This closes the back of a cast camera head, outdoors, and comes off for service. Datum: the head's turning axis at its underside; x ahead, z up.

The head is 150 mm wide and 185 high. Its open edge runs at x = -95 up to z = 12, slopes to x = -71 at z = 50, then goes straight up. M4 threads sit in that edge at y = ±56, z = 6 and y = ±62, z = 172. A sponge strip, 1.5 mm free, goes between and should be held at 1 mm by spacers on the screws.

Inside, motors reach x = -100.5 between z = 29 and 151. The lower motor's bracket reaches x = -99.5 between z = 9 and 70, at y = -32 to -40. Cameras swing past at y = ±81, so stay within ±78. Screw heads shouldn't stick out, since the units get knocked about. The cover should look like one piece with the head. We make 200 heads a year.

The cover is a box with a stepped edge, deep screw wells and rounded corners that continue a casting. Folded sheet would need welded corners and added bosses, so I cast it in A356 by the investment process. At this volume a wax tool is affordable, and the walls can be 3.5 mm at the sides and back.

The back stands at x = -110, which leaves 6 mm between its inner face and the motors. The bottom corner of the lower motor's bracket clears the sloped inner face by only 0.6 mm, so no metal may be added there. The edge follows the head's stepped line 1 mm behind it, measured along x, to match the squeezed sponge. Square to the slope the gap is 0.85 mm, so the sponge is squeezed by 43% there instead of 33%, which it can take. Only this edge is milled, because the sponge needs an even gap.

Two solid corners carry the long upper screws and two small bosses the lower ones. The upper heads sit in 7.5 mm wells. The lower heads sit on 8 mm spot faces in the cut-back edge, at x = -99.5, 10.5 mm inside the plane of the back. Socket heads there would stick out of the sloped face by up to 2 mm, which the brief rules out, so the lower screws are M4 x 12 button heads, only 2.2 mm high, which lie below the slope. The top rear corner has a 20 mm radius, and the lower edge is cut back. The cover carries no wiring, so it lifts away freely. It is powder coated like the head.

The part in OpenSCAD (millimetres):

```openscad
// Rear cover.

$fn = 96;
eps = 0.01;

SPACER_T = 1;
HEAD_W = 150;
HEAD_H = 185;
HEAD_BACK = -110;
SEAM = [[-95, 0], [-95, 12], [-71, 50], [-71, HEAD_H]];
HEAD_WALL = 4;
COVER_T = 3.5;
CAST_R = 1;
EDGE_R = 2;
BACK_R = 20;
CLEAR_4 = 4.5;
FRONT = -50;  // the housing is drawn to here, well past the seam
SIDES = [-1, 1];

// seats of the screw heads
COVER_UPPER = [for (s = SIDES) [-102, s * 62, HEAD_H - 13]];
COVER_LOWER = [for (s = SIDES) [-99.5, s * 56, 6]];


// A side view, drawn in x and z, as a body across the width.
module across(width) {
    rotate([90, 0, 0]) linear_extrude(width, center = true) children();
}

// The same with the edges of both side faces rounded; the view must be convex.
module across_rounded(width, r, steps = 16) {
    hull()
        for (i = [0 : steps]) {
            a = 90 * i / steps;
            across(width - 2 * r * (1 - cos(a)))
                offset(delta = -r * (1 - sin(a))) children();
        }
}

// The housing seen from the side, with its upper rear corner rounded.
module head_side(back, top, r, foot) {
    hull() {
        translate([back + r, top - r]) circle(r);
        polygon(concat(foot, [[FRONT, foot[len(foot) - 1][1]], [FRONT, top], [back + r, top]]));
    }
}

// A rounded block along x, from x0 to x1, with its centre in y and z.
module slab(y, z, radius, centre, x0, x1) {
    translate([x0, 0, 0]) rotate([90, 0, 90]) linear_extrude(x1 - x0)
        translate(centre) offset(r = radius)
            square([y - 2 * radius, z - 2 * radius], center = true);
}

// All that lies behind the rear cover's seam, or further behind it by gap.
module behind_seam(gap = 0) {
    across(600)
        polygon([
            [SEAM[0][0] - gap, -200],
            [SEAM[1][0] - gap, SEAM[1][1]],
            [SEAM[2][0] - gap, SEAM[2][1]],
            [SEAM[3][0] - gap, 400],
            [-400, 400],
            [-400, -200]
        ]);
}

module head_outside() {
    across_rounded(HEAD_W, EDGE_R)
        head_side(HEAD_BACK, HEAD_H, BACK_R, [[HEAD_BACK, 20], [HEAD_BACK + 10, 0]]);
}

module cover_room() {
    back = HEAD_BACK + COVER_T;
    floor_z = HEAD_WALL;
    heel = [[back, 20 + HEAD_WALL / 4], [back + 10 + HEAD_WALL / 4 - floor_z / 2, floor_z]];
    run = heel[1] - heel[0];
    above = heel[0] - run;
    below = heel[1] + run;

    difference() {
        across_rounded(HEAD_W - 2 * COVER_T, CAST_R)
            head_side(back, HEAD_H - HEAD_WALL, BACK_R - HEAD_WALL, [[back, floor_z]]);

        // sloping heel, with sharp edges
        across(HEAD_W) polygon([above, [above[0], below[1]], below]);

        // bosses for the screws
        for (p = COVER_UPPER)
            slab(30, 30, 5, [p[1] + sign(p[1]) * 9, p[2] + 9], -200, 200);
        for (p = COVER_LOWER)
            slab(13, 22, 4, [p[1], 0.5], HEAD_BACK - 5, SEAM[0][0] + 2);
    }
}

module cover_casting() {
    difference() {
        intersection() {
            head_outside();
            behind_seam(SPACER_T);
        }
        cover_room();
    }
}

// A clearance hole forward from the seat, and a flat-floored spot for the head behind it.
module screw_hole(seat, head_d, depth) {
    translate(seat) rotate([0, -90, 0]) {
        translate([0, 0, -depth]) cylinder(d = CLEAR_4, h = depth + eps);
        cylinder(d = head_d, h = 9);
    }
}

difference() {
    cover_casting();
    for (p = COVER_UPPER) screw_hole(p, 7.5, 34);
    for (p = COVER_LOWER) screw_hole(p, 8, 6);  // for button heads, which lie below the slope
}
```
